- Guides an aluminium piston in an anodised 40 mm bore and keeps metal off metal.
- Lies in a one-piece groove, 36.94 mm across at the bottom and 6.5 mm wide. To get there it must pass over the piston's 39.2 mm rim.
- The rod's bush, 47.6 mm away at full extension, would let the piston move 0.17 mm sideways. The ring must touch the bore well before that, or the rod cocks in its bush.
- Side load: 188 N, from 50 N across the rod's tip.
- Slides at up to 1 m/s on assembly grease only, for 10 million double strokes, at -10 to +60 °C.
- Separate seals hold the air.
- One per cylinder, 10,000 a year.

Sliding on little grease suits acetal. The side load gives 188 / (40 x 6.2) = 0.8 MPa, and its wear at speed needs a life test. The fit decides the shape.

The ring is 39.94 mm across with a 1.5 mm wall, so it fills the groove's depth and touches the bore after 0.03 mm. That small gap needs an even wall. I turn and bore the ring from tube in one chucking, which holds the wall to about 0.02 mm.

A slit lets it spring over the piston's rim. It is 2 mm wide and slants at 45°. Across the ring's width it shifts 6.2 mm round the circumference, more than its own opening of 2.8 mm, so no line along the bore is left without support. The opening also takes up growth in heat: about 0.5 mm over 40 °C.

At 6.2 mm wide, the ring has 0.3 mm of play along the groove.

The model, in CadQuery:

```python
"""Guide ring. Its slanted slit lies toward -Y."""

import cadquery as cq

GUIDE_D, GUIDE_WALL, GUIDE_WIDTH = 39.94, 1.5, 6.2  # the ring bears in the bore before the rod can cock in its bush
GUIDE_GAP, GUIDE_SCARF = 2, 45
GUIDE_GROOVE_D = GUIDE_D - 2 * GUIDE_WALL

slit = (
    cq.Workplane("XZ")
    .transformed(rotate=(0, 0, GUIDE_SCARF))
    .rect(GUIDE_GAP, 3 * GUIDE_WIDTH)
    .extrude(GUIDE_D)
)

ring = (
    cq.Workplane("XY")
    .workplane(offset=-GUIDE_WIDTH / 2)
    .circle(GUIDE_D / 2)
    .circle(GUIDE_GROOVE_D / 2)
    .extrude(GUIDE_WIDTH)
    .cut(slit)
)

result = ring
```
